Six brackets under a sheet-steel deck in each side wall of a cleanroom air shower hold the upper edge of a large nozzle panel against its gasket, which makes 3,000 brackets a year. Each receives a hook on the panel's back, 1.5 mm thick and 24 mm high with a nose 3.5 mm deeper, which enters lifted by 4 mm, comes to rest 42 mm below the deck and draws against a face 13 mm behind the cabin wall's surface. Air at 375 Pa pushes the 1,356 × 1,002 mm panel toward the cabin, about 42 N on each bracket, which also carries about 28 N of the panel's weight of some 17 kg, and over some of them the deck can be welded to only in front of and behind an air opening that lies 30 to 130 mm from the wall's surface, with a filter housing starting at 154 mm.

The pull acts some 44 mm below a thin deck. A plain hanging tab would lead 42 × 44 = 1,850 N mm into its top bend and the deck, swing toward the cabin and take squeeze off the gasket. So I fold the strip back up to the deck as a stay, and the triangle turns most of that bending into tension in the stay. The panel's weight hangs on the back itself, some 10 mm in front of the weld in the top flange: 28 × 10 = 280 N mm, which bend that flange at the weld with only 19 MPa.

It is a 40 mm wide strip of 1.5 mm DC01, laser cut, with the sharp lower bend made last. It is spot welded to the deck and powder coated with it.

The back hangs 54 mm down. The stay meets the deck 120 mm behind it, just past the air opening, and its 20 mm foot ends 2.5 mm before the filter housing.

The eye is 8 × 32 mm, with its lower edge 42 mm below the deck. Hook and nose are 27.5 mm high together, so they pass when lifted, and the width leaves over 3 mm either side for scatter between panel and deck.

CAD program (CadQuery, mm):

```python
"""Panel hanger. Spot welded under the deck, with an eye for a hook of the nozzle panel.
x = 0 is the front of its back, 11.5 behind the cabin wall's surface; z = 0 is the underside of the deck.
Its tail is folded back up to the deck as a stay, against the plenum's pressure on the panel."""

import math

import cadquery as cq
from cadquery.selectors import NearestToPointSelector as Near

TAB = 20
HOOK_T = 1.5
HANGER_W, HANGER_H, HANGER_EYE, HANGER_DROP = 40, 54, (8, 32), 42
HANGER_REACH = 120  # its stay meets the deck behind the air opening, before the filter housing

slope = math.atan2(HANGER_H - HOOK_T, HANGER_REACH)  # of the stay
heel = HOOK_T * math.tan(math.pi / 4 + slope / 2) - HANGER_H  # inside of the lower fold
bend = HANGER_REACH - HOOK_T * math.tan(slope / 2)  # top of the fold at the deck

# Section of the folded sheet
section = [
    (TAB, 0),
    (0, 0),
    (0, -HANGER_H),
    (HANGER_REACH, -HOOK_T),
    (HANGER_REACH + TAB, -HOOK_T),
    (HANGER_REACH + TAB, 0),
    (bend, 0),
    (HOOK_T, heel),
    (HOOK_T, -HOOK_T),
    (TAB, -HOOK_T),
]

# Inside radii are the sheet's thickness
hanger = (
    cq.Workplane("XZ")
    .polyline(section)
    .close()
    .extrude(HANGER_W / 2, both=True)
    .edges(Near((0, 0, 0)) + Near((0, 0, -HANGER_H)) + Near((bend, 0, 0)))
    .fillet(2 * HOOK_T)
    .edges(Near((HOOK_T, 0, -HOOK_T)) + Near((HOOK_T, 0, heel)) + Near((HANGER_REACH, 0, -HOOK_T)))
    .fillet(HOOK_T)
)

eye = (
    cq.Workplane("YZ", origin=(0, 0, HANGER_EYE[1] / 2 - HANGER_DROP))
    .rect(*HANGER_EYE)
    .extrude(3, both=True)
    .edges("|X")
    .fillet(1)
)

result = hanger.cut(eye)
```
